- Spindle of a miniature compass: it carries the magnetic needle and lets it turn freely all round, either way up.
- Runs between two glass discs whose flat inner faces are 2.0 mm apart. Each has a central pit, 0.4 mm deep: a 60° vee with a bottom of 0.08 mm radius, opening into a 120° mouth 1.1 mm across.
- End play wanted: 0.04 to 0.09 mm. Spacers in 0.05 mm steps take up the scatter.
- The needle is 0.15 mm thick, weighs 9 mg and has a hole of 0.900 to 0.905 mm. It should run 0.4 to 1.4 mm above the rear glass.
- The Earth's field turns it with 3.4 nN·m at most. With the spindle 18° off upright, friction may hold it no more than 15° off north.
- The front glass is lowered over the spindle with no tool to hold it.
- 1,200 a year.

Friction on the point decides this part. Spindle and needle weigh about 18 mg, or 0.177 mN. On a tip of 0.04 mm radius, friction at 18° is 0.3 × 0.177 mN × 0.04 mm × sin 18° ≈ 0.66 nN·m, which holds the needle about 11° off. So fine a tip must be hard: O1 tool steel, turned, hardened and burnished at the tips. The 30° points stay clear of the 60° vee.

The length is 2.0 + 0.8 − 0.06 = 2.74 mm, for 0.06 mm of end play.

A collar, 1.4 mm across and 0.45 mm thick, backs the needle and takes the thrust of pressing it on. It sits 0.1 mm above the rear glass and is wider than the pit's mouth. Left alone, the spindle therefore leans only about 8°. Its upper tip is then some 0.37 mm off the axis, within the 0.55 mm that the front pit's mouth gathers.

The needle's seat is ground to 0.910 to 0.914 mm, so it is always 0.005 to 0.014 mm tight.

CAD program (OpenSCAD, mm):

```openscad
// Arbor. Origin at the rear tip.

$fn = 96;

PIT_DEPTH = 0.4;
DIAL_T = 0.3;  // thick enough to be engraved
SPACER_H = 1.7;
GAP = DIAL_T + SPACER_H;  // between the crystals
HOLE_D = 0.9;
END_PLAY = 0.06;
ARBOR_L = GAP + 2 * PIT_DEPTH - END_PLAY;
BOSS_D = HOLE_D + 0.01;  // a press fit in the needle
POINT_ANGLE = 30;  // hardened, each ending in a polished ball
TIP_R = 0.04;
COLLAR_D = 1.4;  // the needle lies on its front, and its back takes the thrust of the press
COLLAR_H = 0.45;
COLLAR_GAP = 0.1;  // to the rear crystal: until the case is shut it props the arbor, within 8 degrees of upright
COLLAR_Z = PIT_DEPTH + COLLAR_GAP;  // from the rear tip
NEEDLE_Z = COLLAR_Z + COLLAR_H;
APEX = TIP_R / sin(POINT_ANGLE / 2) - TIP_R;  // what the ball takes off a sharp point
TAPER = 2 * tan(POINT_ANGLE / 2);
PIVOT_D = TAPER * (COLLAR_Z + APEX);  // where the rear point meets the collar
BOSS_Z = ARBOR_L + APEX - BOSS_D / TAPER;  // where the front point begins

// Point of the profile on the ball centred at height z, at an angle in degrees above the horizontal.
function on_ball(z, angle) = [TIP_R * cos(angle), z + TIP_R * sin(angle)];

// Arc of the profile on that ball, from angle a to angle b.
function ball_arc(z, a, b, steps = 20) =
    [for (i = [0 : steps]) on_ball(z, a + (b - a) * i / steps)];

REAR = TIP_R;  // centres of the balls
FRONT = ARBOR_L - TIP_R;
END = POINT_ANGLE / 2;  // where the ball runs into the cone

rotate_extrude()
    polygon(concat(
        ball_arc(REAR, -90, -END),
        [
            [PIVOT_D / 2, COLLAR_Z],
            [COLLAR_D / 2, COLLAR_Z],
            [COLLAR_D / 2, NEEDLE_Z],
            [BOSS_D / 2, NEEDLE_Z],
            [BOSS_D / 2, BOSS_Z]
        ],
        ball_arc(FRONT, END, 90)
    ));
```
